A glass pipette, 1.0 mm outside, draws in a moth's nerve with 0.5 bar of suction. This part closes the holder round the glass and seals it. Users change the glass often, with fingers, and need to see bubbles. Signals are 0.1 mV, so it must insulate.

Depths into the holder from its mouth:
- thread M5 × 0.5 to 6 mm
- 4.5 mm bore to 6.8 mm
- 3.1 mm bore to 8.1 mm, then a 118° cone

An O-ring, 1 mm inside with a 1 mm cord, lies in that cone round the glass. It seals when its centre is 7.9 mm deep and pressed from below to 0.4 mm from that centre.

Outside, the glass tip is 17.5 mm from the mouth; keep the last 8 mm free for the microscope. The holder is 7 mm square. Six a year.

Clear acrylic shows bubbles and insulates. It is turned from rod and polished.

The seal decides the length. A plain nose, 3 mm across, enters the 3.1 mm bore and must stop 7.5 mm deep. The spigot is 7.8 mm long, so the collar stays 0.3 mm off the holder's mouth and all the force goes to the ring. Between nose and cone the 1 mm cord has 0.855 mm left, a squeeze of about 15%. Half a turn backs the nose off by 0.25 mm and frees the glass.

The M5 × 0.5 thread engages fully over 4 mm. A 1 mm relief behind it lets the tool run out before the collar.

The bore is 1.05 mm, a close guide for the glass. Outside, a 6.5 mm collar for the fingers tapers to 2.4 mm over a total of 8 mm. It ends 9.2 mm short of the tip and leaves a 0.67 mm wall round the glass.

The part in FreeCAD (millimetres):

```python
"""Electrode cap. The collar's face is z = 0, 0.3 mm outside the holder's mouth; +z points into the holder."""

import FreeCAD as App
import Part
from FreeCAD import Vector

CAP_THREAD = 5
CAP_SPIGOT = 7.8
CAP_D = 6.5
CAP_COLLAR = 0.8
CAP_TIP_D = 2.4
CAP_LONG = 8
CAP_NOSE_D = 3
CAP_NOSE = 2.4
CAP_ROOT_D = 4.2
CAP_RELIEF = 1
GLASS_BORE = 1.05


def turned(profile):
    """Revolves (radius, z) points about z."""
    points = [Vector(r, 0, z) for r, z in profile]
    face = Part.Face(Part.makePolygon(points + points[:1]))
    return face.revolve(Vector(0, 0, 0), Vector(0, 0, 1), 360)


CAP_SPIGOT_PROFILE = [(CAP_NOSE_D / 2, CAP_SPIGOT), (CAP_NOSE_D / 2, CAP_SPIGOT - CAP_NOSE), (CAP_ROOT_D / 2, CAP_SPIGOT - CAP_NOSE),
                      (CAP_THREAD / 2, CAP_SPIGOT - CAP_NOSE - (CAP_THREAD - CAP_ROOT_D) / 2), (CAP_THREAD / 2, CAP_RELIEF),
                      (CAP_ROOT_D / 2, CAP_RELIEF), (CAP_ROOT_D / 2, 0), (CAP_D / 2, 0)]

cap = turned([(GLASS_BORE / 2, CAP_SPIGOT), *CAP_SPIGOT_PROFILE, (CAP_D / 2, -CAP_COLLAR),
              (CAP_TIP_D / 2, -CAP_LONG), (GLASS_BORE / 2, -CAP_LONG)])

result = cap
Part.show(result)
```
